This member joins the two top rails of a delivery robot's welded steel base frame and keeps them parallel; the rails are 30 mm square tubes with their centre lines 406 mm apart, and a plastic deck rests on rails and ties alike, so all their tops must be level. Measured from the middle of the span, two small brackets are fixed to its outer face with M4 screws, 70 mm to either side and 15 mm below the top, after the frame has been coated, when nobody can reach behind that face. Someone leaning on the deck can put 300 N on the middle; the robot works indoors, and 400 ties are needed a year.

The tie has to fill the gap between the rails, lie level with them and take two screws from one side.

I use the rails' own stock, 30 × 30 × 2 mm square tube in S235, sawn to 406 − 30 = 376 mm. Both ends are square cuts that butt against the rails for welding, and the tops come level without any fitting.

With 300 N in the middle and the ends taken as free, the bending moment is 300 × 376 / 4 = 28,200 N mm. With its rounded corners, the tube's section modulus is about 1,860 mm³, so the stress is 15 N/mm².

A 2 mm wall is thin for an M4 thread, and its back is closed off. So two 6 mm holes, 70 mm either side of the middle, take rivet nuts that are set from outside after powder coating. They go through one wall only and lie at mid-height, where bending stresses the wall least.

The model, in CadQuery:

```python
"""Top tie, drawn on end: its length runs along z, with the origin at mid-span and mid-height, and its outer face looks to +x."""

import cadquery as cq

RIVET_NUT_HOLE = 6
CASTER_X = 203
TUBE, TUBE_WALL, TUBE_R = 30, 2, 3
TIE_L = 2 * CASTER_X - TUBE
TOP_SCREW_X = 70


def square_tube(size, wall, length):
    bore = size - 2 * wall
    inside = cq.Workplane("XY").box(bore, bore, length).edges("|Z").fillet(TUBE_R - wall)
    return cq.Workplane("XY").box(size, size, length).edges("|Z").fillet(TUBE_R).cut(inside)


holes = (
    cq.Workplane("YZ", origin=(TUBE / 2, 0, 0))
    .pushPoints([(0, -TOP_SCREW_X), (0, TOP_SCREW_X)])
    .circle(RIVET_NUT_HOLE / 2)
    .extrude(-TUBE_WALL)
)

tie = square_tube(TUBE, TUBE_WALL, TIE_L).cut(holes)

result = tie
```
